This is the beam of a belt-driven linear axis. A carriage rides along it on rollers. Heights are from the underside, widths from the centre plane.

- Hold two hardened 10 mm rods for good, axes at ±27.35, height 45. Roller rims reach in to ±30.5.
- Pass a 25 mm wide belt twice: working run at heights 53.5 to 57.3, return run at 13.7 to 17.5.
- A belt clamp, 25 wide and reaching down to 47.6, travels with the working run. Its 20 mm neck rises to the carriage, whose underside is at 61.
- Each end takes four M6 fasteners at ±24, heights 6 and 54.
- Bracket tongues of 5.1 mm radius grip at ±27.45, height 15.
- M6 slot nuts must enter the underside with the ends closed.
- Stroke at least 500 with a 168 mm carriage; beam at most 830 long.
- Load: 110 kg between brackets 630 apart.
- 600 a year, for dusty workshops.

Everything the beam must hold or pass runs its full length, so one extruded section in 6063-T6 does nearly all the work. It is sawn to 744 mm, which gives 576 mm of stroke, and anodised.

The section is 60 × 60, which keeps its flanks 0.5 mm inside the roller rims. The rod seats start open at the side. Once the rods are in, their lips are rolled over, leaving an 8.5 mm mouth that a 10 mm rod cannot leave.

The working run lies in a 27 mm wide way under two 2 mm lips. The 22 mm slot between them passes the clamp's neck with 1 mm each side. The return run uses a core at least 28 mm wide, with its floor at 12.8.

Four screw ports are extruded at 5 mm and tapped M6, 16 deep. Near each end an 11.2 × 24 window in the underside lets slot nuts drop into the base slot. Taking half a solid square's inertia, the beam bends about 0.15 mm at 110 kg.

The model, in CadQuery:

```python
"""A profile."""

import cadquery as cq

BOTH = (-1, 1)
CORE = {3: 2.5, 4: 3.3, 5: 4.2, 6: 5, 8: 6.8, 10: 8.5}
EDGE_R = 2  # outer corners of the extrusions


class BASE_SLOT:  # M6 slot nuts
    mouth, lip, wide, deep = 7, 2, 11, 6.5


class NUT_WINDOW:  # slot nuts drop into the base slots here
    w, long, deep, r, from_end = BASE_SLOT.wide + 0.2, 24, 4, 3, 20


ROD_EASE = 0.1  # as extruded, a groove is this much larger in radius


class A:
    rail_w, rail_h, length = 60, 60, 744
    rod, rod_z = 10, 45
    roller_x, roller_reach = 48, 20.65
    rod_x = roller_x - roller_reach


A_PORT_SQUARE, A_PORT_THREAD = 48, 16  # M6 end ports
A_PORT_LOW = (A.rail_h - A_PORT_SQUARE) / 2
A_PORT_HIGH = A_PORT_LOW + A_PORT_SQUARE
A_GROOVE_LOW = A.rail_h - A.rod_z
A_CORE_R, A_CORE_W, A_CORE_LOW, A_CORE_HIGH = 18, 28, 12.8, 44
A_VEE_X, A_VEE_W, A_VEE_DEEP = 15, 8, 4
A_LENS_OUT, A_LENS_R, A_LENS_H = 26, 21.5, 15
A_VOID = [(9, 4), (15, 7.3), (25, 4.6), (25, 7), (21, 8), (17.5, 10.5), (9, 10.5)]  # opens into each lower port


class A_TOP_VOID:
    x, z, w, h = 17.8, 52.5, 3.6, 9


A_PORT_SLIT = 2.4
BELT_MOUTH, BELT_LIP, BELT_WAY, BELT_FLOOR = 22, 2, 27, 46.5


def pair(x, z):
    return [(-x, z), (x, z)]


def section():
    """The section plane at the +y end; extrusions run from it towards -y."""
    return cq.Workplane("XZ", origin=(0, A.length / 2, 0))


def bars(spots, w, h):
    """Full-length rectangular bars, centred on the spots."""
    return section().pushPoints(spots).rect(w, h).extrude(A.length)


def rounded_bars(spots, w, h, r):
    return bars(spots, w, h).edges("|Y").fillet(r)


def rods(spots, d):
    return section().pushPoints(spots).circle(d / 2).extrude(A.length)


def window_spots(length, *slots):
    return [(x, end * (length / 2 - NUT_WINDOW.from_end)) for end in BOTH for x in slots]


def a_ports():
    return [(s * A_PORT_SQUARE / 2, z) for z in (A_PORT_LOW, A_PORT_HIGH) for s in BOTH]


A_WINDOWS = window_spots(A.length, 0)

profile = rounded_bars([(0, A.rail_h / 2)], A.rail_w, A.rail_h, EDGE_R)

middle = [(0, A.rail_h / 2)]
lenses = (
    bars(middle, 2 * A_LENS_OUT, A_LENS_H)
    .cut(rods(middle, 2 * A_LENS_R))
    .edges("|Y")
    .fillet(1)
)
core_middle = [(0, (A_CORE_LOW + A_CORE_HIGH) / 2)]
core_h = A_CORE_HIGH - A_CORE_LOW
core = (
    rods(middle, 2 * A_CORE_R)
    .intersect(bars(core_middle, A.rail_w, core_h))
    .union(rounded_bars(core_middle, A_CORE_W, core_h, 1))
)
profile = profile.cut(lenses).cut(core)

# The rods are laid into the open extruded seats; then the proud lips are rolled over flush, and grip them from end to end.
profile = profile.cut(rods(pair(A.rod_x + ROD_EASE, A_GROOVE_LOW), A.rod + 2 * ROD_EASE))
profile = profile.cut(rods(pair(A.rod_x, A.rod_z), A.rod))

belt_h = A.rail_h - BELT_LIP - BELT_FLOOR
profile = profile.cut(rounded_bars([(0, BELT_FLOOR + belt_h / 2)], BELT_WAY, belt_h, 0.5))
profile = profile.cut(bars([(0, BELT_FLOOR + A.rail_h / 2)], BELT_MOUTH, A.rail_h))

profile = profile.cut(bars([(0, 0)], BASE_SLOT.mouth, 2 * BASE_SLOT.lip + 1))
profile = profile.cut(
    rounded_bars([(0, (BASE_SLOT.lip + BASE_SLOT.deep) / 2)], BASE_SLOT.wide, BASE_SLOT.deep - BASE_SLOT.lip, 0.8)
)

vee = (
    section()
    .polyline([(A_VEE_X - A_VEE_W / 2, 0), (A_VEE_X + A_VEE_W / 2, 0), (A_VEE_X, A_VEE_DEEP)])
    .close()
    .extrude(A.length)
)
void = section().polyline(A_VOID).close().extrude(A.length).edges("|Y").fillet(1)
for tool in (vee, void):
    profile = profile.cut(tool).cut(tool.mirror("YZ"))

profile = profile.cut(
    rounded_bars(pair(A_TOP_VOID.x, A_TOP_VOID.z), A_TOP_VOID.w, A_TOP_VOID.h, min(A_TOP_VOID.w / 2 - 0.3, 3))
)
profile = profile.cut(
    bars(pair((A_TOP_VOID.x + A_PORT_SQUARE / 2) / 2, A_PORT_HIGH), A_PORT_SQUARE / 2 - A_TOP_VOID.x, A_PORT_SLIT)
)
profile = profile.cut(rods(a_ports(), CORE[6]))

# Threads in the extruded ports, from both ends.
for end in BOTH:
    threads = (
        cq.Workplane("XZ", origin=(0, end * A.length / 2, 0))
        .pushPoints(a_ports())
        .circle(6 / 2)
        .extrude(end * A_PORT_THREAD)
    )
    profile = profile.cut(threads)

nut_windows = (
    cq.Workplane("XY")
    .pushPoints(A_WINDOWS)
    .rect(NUT_WINDOW.w, NUT_WINDOW.long)
    .extrude(NUT_WINDOW.deep)
    .edges("|Z")
    .fillet(NUT_WINDOW.r)
)
profile = profile.cut(nut_windows)

result = profile
```
